A toy's rear leg is driven by a crank and guided by a fixed post, and this is the leg's inner half. Measure from the post's mid-stroke position and the joint with the outer half, y up and z toward the body. The post is 7.5 mm thick, widening to 8.5 mm over the last 0.5 mm before the body, and runs from z = 3.3, where the body begins, to −2.8, where a 10 mm washer caps it. A 4 mm crank pin, from z = 3.3 to 0.2 with a 0.3 mm chamfer at its tip, circles at 2 mm radius about a point 11 mm above the post, 97 times a minute. The outer half has an egg-shaped thigh 18.8 mm wide, a foot 26 mm wide, and 1.7 mm pins at (±6.5, −30.9) and (0, −11). It also holds a soft sole with a 20.2 mm flange, seated at y = −34.1 and cut flat at z = 1.35, inside this half. The battery door and cells come straight down between the legs, the door's edge at z = 5.9. Leaning children put 37 N through the pin. Yearly need: 200,000.

The body leaves only 3.3 mm, and below it a round foot would reach z = 13 and block the battery door, so the cover is flat and 3 mm deep, with a face about 1.5 mm thick and the outline of the outer half. It is moulded in ABS to match the visible leg.

The pin turns in a 4.2 mm hole with a 1.2 mm wall round it. Over the 2.2 mm between the chamfers, 37 N gives 37/(4 × 2.2) = 4.2 MPa.

Pin and post come as close as 9 mm and as far apart as 13 mm, so the post needs a slot. It allows 2.2 mm each way, 0.2 mm more than the motion. A 3 mm bearing would let the leg wobble, so the slot's collar stands 2.6 mm past the joint and makes it 5.6 mm long. That leaves 0.2 mm under the washer.

A 2.4 mm rib ties the two bearings together. Both have flared mouths for assembly, the slot's also clears the post's wider root, and three sockets take the outer half's pins.

The part in build123d (millimetres):

```python
"""Rear leg cover."""

import math
from build123d import *

LEFT, RIGHT = 1, -1
UP = (Align.CENTER, Align.CENTER, Align.MIN)


def sin(degrees):
    return math.sin(math.radians(degrees))


def tan(degrees):
    return math.tan(math.radians(degrees))


THIN = 1.7  # wall of the leg
RIB = 1.2
DRAFT = 1
RIB_DRAFT = 0.6
FLANK = 30  # ribs and bosses run out into the wall
BELOW = -2  # rooms run past the parting
FIT = 0.1  # between mouldings that sit in each other
RUN = 0.2  # between mouldings that move
LEAD_IN, FUNNEL = 0.3, 0.5  # chamfers of bores, and of what has to find its seat unseen
PIN_D = 1.7
PIN_BOSS_D = 3.6
THIGH_R, THIGH_Y, THIGH_ABOVE, THIGH_BELOW, ANKLE_Y = 9.4, 3, 13.5, 19, -9.5
FOOT = [(9, -14), (11, -21), (12.5, -29), (13, -34), (12.5, -36.6), (11, -37.5)]  # radius, height
SOLE_Y, COVER_DEPTH = -38.2, 3  # the leg is flat toward the body, so that battery door and cells come straight out between the legs
FOOT_PINS, ANKLE_PIN = [(-6.5, -32.9), (6.5, -32.9)], (0, -11)
PAD_D = 18
PAD_FLANGE_D = 20.2
PAD_SEAT = -36.1
POST_D = 7.5
GUIDE_H = 2.6
THROW, LEVER = 2, 11
REAR = THROW
CRANK_PIN_D = 4


def post(at, d, bottom, top, draft=0, mode=Mode.ADD):
    """A round boss or hole along Z, d across at its bottom. A positive draft narrows it upward."""
    with Locations((*at, bottom)):
        if draft:
            Cone(d / 2, d / 2 - (top - bottom) * tan(draft), top - bottom, align=UP, mode=mode)
        else:
            Cylinder(d / 2, top - bottom, align=UP, mode=mode)


def pad(xs, ys, bottom, top, draft=0, place=Location(), mode=Mode.ADD):
    """A rib, block or pocket along Z, from xs[0] to xs[1] and ys[0] to ys[1] at its bottom."""
    with BuildSketch(Plane(place).offset(bottom)) as outline:
        with Locations((sum(xs) / 2, sum(ys) / 2)):
            Rectangle(abs(xs[1] - xs[0]), abs(ys[1] - ys[0]))
    extrude(outline.sketch, top - bottom, taper=draft, mode=mode)


def both(half, middle=0):
    return middle - half, middle + half


def lead_in(at, d, z, way, size=LEAD_IN):
    """Chamfers the mouth of a hole at z; way is +1 where the hole runs up from it."""
    with Locations(Pos(*at, z) * Rot(0 if way > 0 else 180, 0, 0)):
        Cone(d / 2 + size, d / 2 - size, 2 * size, align=UP, mode=Mode.SUBTRACT)


def pin_bosses(places, sockets):
    for at in places:
        post(at, PIN_BOSS_D, BELOW, FLANK / 2, -RIB_DRAFT)
        if sockets:
            post(at, PIN_D + RUN, BELOW, FLANK / 2, RIB_DRAFT, Mode.SUBTRACT)


def leg_form(short, wall=0, cover=False):
    """Half of the egg of the thigh on the bell of the foot, or the room inside it, open at the sole. A cover is flat."""
    ankle = math.degrees(math.asin((THIGH_Y - ANKLE_Y) / THIGH_BELOW))
    r, above, below = THIGH_R - wall, THIGH_ABOVE - wall, THIGH_BELOW - wall - short / sin(ankle)
    if wall:
        foot = [(x - 1.05 * wall, y) for x, y in FOOT[:-2]] + [(PAD_FLANGE_D / 2 + 0.6, PAD_SEAT)]
        sole = [(PAD_D / 2 + FIT, PAD_SEAT), (PAD_D / 2 + FIT, SOLE_Y - 1), (0, SOLE_Y - 2)]
    else:
        foot, sole = FOOT, [(0, SOLE_Y)]
    foot, sole = ([(x, y + short) for x, y in points] for points in (foot, sole))
    with BuildPart() as form:
        with BuildSketch():
            with BuildLine():
                top = EllipticalCenterArc((0, THIGH_Y), r, above, start_angle=0, arc_size=90)
                thigh = EllipticalCenterArc((0, THIGH_Y), r, below, start_angle=-ankle, arc_size=ankle)
                Spline(thigh @ 0, *foot)
                Polyline(foot[-1], *sole, top @ 1)
            make_face()
        revolve(axis=Axis((0, 0, 0), (0, -1, 0)), revolution_arc=180)
        if cover:
            pad(both(FLANK), both(2 * FLANK), COVER_DEPTH - wall * 0.9, FLANK, mode=Mode.SUBTRACT)
    return form.part


def leg_pins(short):
    return [(x, y + short) for x, y in FOOT_PINS] + [ANKLE_PIN]


def guide(short, d, bottom, top, draft, mode=Mode.ADD):
    """A rear leg slides on the trunk's post, a front leg only turns on it."""
    with BuildSketch(Plane.XY.offset(bottom)) as outline:
        if short:
            SlotCenterToCenter(2 * (THROW + RUN), d, rotation=90)
        else:
            Circle(d / 2)
    extrude(outline.sketch, top - bottom, taper=draft, mode=mode)


def leg_cover_body(short):
    with BuildPart() as body:
        add(leg_form(short, cover=True))
        guide(short, POST_D + RUN + 2 * RIB + FIT, 0, -GUIDE_H, DRAFT)
        guide(short, POST_D + RUN + 2 * FUNNEL, COVER_DEPTH, COVER_DEPTH - 2 * FUNNEL, 45, Mode.SUBTRACT)
        lead_in((0, LEVER), CRANK_PIN_D + RUN, COVER_DEPTH, -1)
    return body.part


def leg_cover_room(short):
    with BuildPart() as ribs:
        pin_bosses(leg_pins(short), True)
        post((0, LEVER), CRANK_PIN_D + RUN + 2 * RIB, 0, COVER_DEPTH, -DRAFT)
        pad(both(RIB), (0, LEVER), 0, COVER_DEPTH, -DRAFT)
        guide(short, POST_D + RUN + 2 * RIB + FIT, 0, COVER_DEPTH, -DRAFT)
    with BuildPart() as room:
        add(leg_form(short, THIN, cover=True))
        add(ribs.part, mode=Mode.SUBTRACT)
        post((0, LEVER), CRANK_PIN_D + RUN, 0, COVER_DEPTH + 0.5, RIB_DRAFT)
        guide(short, POST_D + RUN + FIT / 2, -GUIDE_H, COVER_DEPTH + 0.5, RIB_DRAFT)
    return room.part


body = leg_cover_body(REAR)
room = leg_cover_room(REAR)
side = LEFT

with BuildPart() as half:
    add(body)
    add(room, mode=Mode.SUBTRACT)
    if side == RIGHT:
        mirror(about=Plane.XY, mode=Mode.REPLACE)

result = half.part
```
